On a boom spool, coiled metal tape must be stopped from climbing off the top of the hub. This part is the upper rim that does so; one is needed a year.

- Hub: 46 mm across, 36 mm high, with three M2.5 threads on a 30 mm circle, 120° apart.
- A bushing 18.08 mm across passes through the centre. Its flange, 24 mm across and 1.85 mm thick, lies on top of this part.
- Tape: 35 mm wide, smooth-edged; the coil grows to 37.2 mm radius, and 7 mm rollers run round it.
- Above: a fixed plate 3 mm over the hub. The screw heads, 1.4 mm high, go in that gap too.
- Outside: the bosses of the rollers' pivots begin 50.6 mm from the spool's axis.
- Load: only the light rub of tape edges; 20 g at launch.
- Vacuum, no lubricant; as light as practical.

Only 3 mm are free above the hub. A 1 mm disc with 1.4 mm screw heads leaves 0.6 mm under the fixed plate, but the bushing's 1.85 mm flange leaves only 0.15 mm, so the disc must not be thicker. Sheet is the natural stock and a laser cuts the whole outline at once.

The disc is 94 mm across. It covers the full coil and the pressure rollers outside it, up to 44.2 mm radius, and stays 3.6 mm from the pivots.

Eight windows between 19 and 38 mm radius take out about a third of the metal. Spokes 7 mm wide remain, with an unbroken rim 9 mm wide. The windows' corners are rounded to 2.7 mm.

The centre hole is 18.2 mm, so the bushing is located by the hub and not by the sheet. Three 2.7 mm holes take the screws.

7075 takes a knock without a lasting bend better than softer sheet. After cutting it is tumbled, because a laser's burr would scratch the tape, and then anodised.

CAD program (CadQuery, mm):

```python
"""Top flange."""

import math
import cadquery as cq


def polar(r, degrees, centre=(0, 0)):
    return centre[0] + r * math.cos(math.radians(degrees)), centre[1] + r * math.sin(math.radians(degrees))


CLEAR = {1.6: 1.8, 2: 2.2, 2.5: 2.7, 3: 3.4, 4: 4.5}
HUB_BORE = 18
GEAR_HOLES = [polar(15, 315 + 30 * k) for k in range(12)]  # twelve places on the screw circle; this part uses every fourth
HUB_SCREWS = GEAR_HOLES[::4]
FLANGE_D = 94
FLANGE_T = 1
GATE_HOLES = 100
GATE_R = 44.8
SPOKES, SPOKE_W = 8, 7


def spoke_windows(inner, outer):
    """The windows between the spokes of a wheel."""
    windows = cq.Workplane("XY").circle(outer).circle(inner).extrude(FLANGE_T)
    spoke = cq.Workplane("XY").box(3 * outer, SPOKE_W, 4 * FLANGE_T)
    for k in range(SPOKES // 2):
        windows = windows.cut(spoke.rotate((0, 0, 0), (0, 0, 1), k * 360 / SPOKES))
    return windows.edges("|Z").fillet(2.7)


counted = False

flange = (
    cq.Workplane("XY")
    .circle(FLANGE_D / 2)
    .circle(HUB_BORE / 2 + 0.1)
    .extrude(FLANGE_T)
    .cut(spoke_windows(19, 38))
    .pushPoints(HUB_SCREWS)
    .circle(CLEAR[2.5] / 2)
    .cutBlind(FLANGE_T)
)
if counted:
    flange = flange.polarArray(GATE_R, 0, 360, GATE_HOLES).circle(0.7).cutBlind(FLANGE_T)

result = flange
```
